On the shaft of a vacuum pump, a nut clamps the motor's rotor against the rear bearing. This part fills the distance between them and turns with the shaft at 1,800 rpm.

- Distance from the rotor's front face to the bearing's inner ring: 23.7 mm.
- Shaft diameter here: 21.98 mm. It steps up to 25 mm between 0.5 and 1.5 mm inside the bearing, and the clamp must never land on that step.
- The inner ring is 25 mm in the bore and 36.8 mm outside; the outer ring beyond it stands still.
- A fixed bearing cap with a 54 mm bore surrounds the space.
- Besides the nut's clamp force, 1,200 N of thrust passes through in compression.

Make 4,000 a year, for use in air.

Two neighbours set the length and the shaft sets the bore; only the wall is open. I turn the piece from C45 tube and blacken it.

The outside is 32 mm. That covers the inner ring's face from its bore outward and stays 2.4 mm inside the ring's edge, so the spacer cannot touch the stationary outer ring. The bore is 22.2 mm, an easy slide over the shaft. It is smaller than the 25 mm step, but the step begins inside the bearing, so the spacer's end always meets the ring first.

The section is 417 mm², and the 1,200 N thrust adds only 2.9 MPa. The end faces matter more than strength: they must be parallel, or the nut would bend the shaft as it is tightened.

The model, in build123d:

```python
"""Spacer."""

from build123d import *

BULKHEAD = (-196, -180)
NIP = 0.3
REAR_BEARING = BULKHEAD[0] - NIP
STACK = -260
STACK_L = 40
ROTOR_BORE = 22


def turned(profile, axis=Axis.Z):
    """A solid of revolution: (r, z) points about Z, or (r, x) points about X."""
    with BuildPart() as part:
        with BuildSketch(Plane.XZ if axis == Axis.Z else Plane.YX):
            with BuildLine():
                Polyline(profile, close=True)
            make_face()
        revolve(axis=axis)
    return part.part


def tube(bore, outside, z0, z1):
    return turned([(bore / 2, z0), (outside / 2, z0), (outside / 2, z1), (bore / 2, z1)])


SPACER = (ROTOR_BORE + 0.2, 32, REAR_BEARING - STACK - STACK_L)

result = tube(*SPACER[:2], 0, SPACER[2])
```
